In an air gripper a ring piston drives a hollow steel stem up and down 14.3 mm, in a 100 mm cylinder 29.3 mm deep, with up to 4,600 N down and 5,480 N up at 8 bar. Heights run from the cylinder's bottom with the piston down: the 51.7 mm stem ends at 8.5 with M4 threads at radius 22 every 60 degrees from 0, and a 3 mm dowel at 30 degrees that stands out 3.5; a fixed 35.85 mm tube runs through the middle; the bottom plate has a rim 1.5 high from 92 mm outward, and air enters there through the wall at height 2.3. A split guide ring (5.5 wide, 1.5 thick) takes the side load and a quad ring (94.92 bore, 2.62 cord) seals; 400 a year.

The cylinder's depth less the stroke leaves exactly 15 mm, so the piston is its own stop at both ends. Raised rings of up to 64 mm diameter touch first. The lower one stands 2.7 mm high, which clears the plate's 1.5 mm rim and lets air under the face around it; the upper one stands 0.5.

It is 6061-T6, turned and hard anodised. Both outer grooves and the stem's seat are cut in one chucking, so that seal, guide ring and stem run true to each other. The rim is 99.4 mm, 0.3 clear all round, while the guide ring stands 0.05 from the wall, or 0.01 once hard anodising has added 0.02 each to groove and cylinder, and does the touching.

The stem sits in a 51.8 mm bore with an O-ring. Six M4 screws hold it from below, with 4,600 / 6 = 770 N each when the piston pulls down. Their heads lie in a recess 4.3 mm deep, clear of the bottom plate. A 3.2 mm hole finds the dowel and lines up the screws.

The model, in FreeCAD:

```python
"""Piston."""

import FreeCAD as App
import Part
from FreeCAD import Vector
from math import cos, radians, sin, tan

GUIDE_PLAY = 0.1  # on the diameter, before hard anodising: the guide ring in the cylinder, and the stem in its seat
LEAD = 0.5  # lead-in chamfers
SMALL_LEAD = 0.3
CLEAR = {4: 4.5, 5: 5.5, 10: 11}
DRILL_POINT = 140
QUAD_DEPTH = 2.25
QUAD_WIDTH = 3.2
RING_DEPTH = 1.15
RING_WIDTH = 2.1
CYLINDER_D = 100
PISTON_H, PISTON_ROOM = 15, 0.6  # only its guide ring and its seal touch the cylinder
STOP_D, STOP_LOW, STOP_HIGH = 64, 2.7, 0.5  # rings that meet the bottom plate and the cylinder's top end, and let the air reach the faces
BAND_GROOVE_W = 5.6
BAND_T = 1.5
BAND_D = CYLINDER_D - GUIDE_PLAY - 2 * BAND_T
RIM_LAND = 1
BAND_Z = STOP_LOW + RIM_LAND + BAND_GROOVE_W / 2
PISTON_SEAL_Z = PISTON_H - STOP_HIGH - RIM_LAND - QUAD_WIDTH / 2
HEAD_ROOM_D = 56
HEAD_ROOM = 4.3
STEM_SEAT_Z = 8.5
HUB_RING_Z = 11.5
PISTON_BORE = 36.6
PISTON_SCREW_R = 22
PISTON_SCREWS = 6
PISTON_PIN_HOLE = 3.2
PISTON_PIN_ANGLE = 30
STEM_D = 51.7
STEM_SEAT_D = STEM_D + GUIDE_PLAY


def polar(r, angle, z=0):
    return Vector(r * cos(radians(angle)), r * sin(radians(angle)), z)


def groove(r, depth, z, width):
    """Four corners of a seal groove in a profile; a negative width runs downward."""
    return [(r, z - width / 2), (r + depth, z - width / 2), (r + depth, z + width / 2), (r, z + width / 2)]


def turned(profile):
    """The body of revolution of a list of (radius, height)."""
    points = [Vector(r, 0, z) for r, z in profile]
    face = Part.Face(Part.makePolygon(points + points[:1]))
    return face.revolve(Vector(0, 0, 0), Vector(0, 0, 1), 360)


def point_length(d, point=DRILL_POINT):
    return d / 2 / tan(radians(point / 2))


def hole(d, depth, lead):
    """What a drill takes away below z = 0."""
    return turned([(0, 0), (d / 2 + lead, 0), (d / 2, -lead), (d / 2, -depth), (0, -depth - point_length(d))])


rim, stop, seat, bore = (CYLINDER_D - PISTON_ROOM) / 2, STOP_D / 2, STEM_SEAT_D / 2, PISTON_BORE / 2
top = PISTON_H - STOP_HIGH
piston = turned([
    (HEAD_ROOM_D / 2, 0), (stop, 0), (stop, STOP_LOW), (rim - SMALL_LEAD, STOP_LOW), (rim, STOP_LOW + SMALL_LEAD),
    *groove(rim, BAND_D / 2 - rim, BAND_Z, BAND_GROOVE_W),
    *groove(rim, PISTON_ROOM / 2 - QUAD_DEPTH, PISTON_SEAL_Z, QUAD_WIDTH),
    (rim, top - SMALL_LEAD), (rim - SMALL_LEAD, top), (stop, top), (stop, PISTON_H),
    (seat + LEAD, PISTON_H), (seat, PISTON_H - LEAD),
    *groove(seat, RING_DEPTH - GUIDE_PLAY / 2, HUB_RING_Z, -RING_WIDTH),
    (seat, STEM_SEAT_Z), (bore, STEM_SEAT_Z), (bore, HEAD_ROOM), (HEAD_ROOM_D / 2, HEAD_ROOM)])

holes = [Part.makeCylinder(CLEAR[4] / 2, PISTON_H, polar(PISTON_SCREW_R, i * 360 / PISTON_SCREWS))
         for i in range(PISTON_SCREWS)]
holes.append(hole(PISTON_PIN_HOLE, STEM_SEAT_Z, LEAD).translated(polar(PISTON_SCREW_R, PISTON_PIN_ANGLE, STEM_SEAT_Z)))

result = piston.cut(holes)
Part.show(result)
```
